Four supports carry each coil of a dry-type transformer above an earthed steel flange, and the coil is pressed down on them from above. Per support this comes to about 800 N when hot, weight included. The coil's underside is 30 above the flange. Measured outward from the leg's middle, the flange is flat from 78 to 140. The coil's layers lie at 72 to 74 (tube), 84 to 112 (inner winding) and 123 to 153 (outer winding), with air ducts between them. Rows of duct spacers, 9 wide, stand 36 to either side of the leg's centreline. Air has to rise freely into the ducts. Temperatures reach 165 °C, and 3,600 are needed a year.

The support must hold every layer of the coil, insulate it from the flange and block as little air as possible. So it is a narrow bar on edge, set under a row of spacers where no air passes anyway.

It is 12 wide, just more than the 9 mm spacers. At 75 long it reaches from 72 to 147 and so lies under the tube, the inner winding and most of the outer one. The height of 30 fills the gap and is also the creepage path to earth.

On the flat part of the flange the pressure is 800 / (12 × 62) = 1.1 MPa, which glass polyester carries easily at this heat. Pultruded strip comes with the section ready, so each block is one saw cut, with no holes. Pressure and varnish hold it.

The part in OpenSCAD (millimetres):

```openscad
// Coil block. Lies under a row of duct spacers and leaves the ducts open.
// The origin is the middle of its underside, 109.5 outward (along y) from the leg's middle and 36 beside the leg's centreline.

$fn = 96;

WALL_T = 2;
FOOT_H = 94;
FLOOR_Z = FOOT_H + WALL_T;
LEG_W = 85;
WINDOW_H = 380;
CORE_H = WINDOW_H + 2 * LEG_W;
PAD_T = 10;
RAIL_H = 60;
RAIL_Z = FLOOR_Z + PAD_T;
RAIL_TOP = RAIL_Z + RAIL_H;
POST_H = 110;
FRAME_Z0 = RAIL_TOP + POST_H;
CLAMP_H = 80;
CLAMP_PROUD = 13;
LOWER_CLAMP_Z = FRAME_Z0 + CLAMP_H / 2;
CORE_Z0 = FRAME_Z0 + CLAMP_PROUD;
CORE_ZM = CORE_Z0 + CORE_H / 2;
SEAT_Z0 = LOWER_CLAMP_Z + CLAMP_H / 2;
WINDING_H = 332;
COLLAR_H = 12;
COIL_H = WINDING_H + 2 * COLLAR_H;
COIL_Z0 = CORE_ZM - COIL_H / 2;
BLOCK_W = 12;
BLOCK_L = 75;
BLOCK_H = COIL_Z0 - SEAT_Z0;
width = BLOCK_W;
length = BLOCK_L;
height = BLOCK_H;

translate([-width / 2, -length / 2, 0])
    cube([width, length, height]);
```
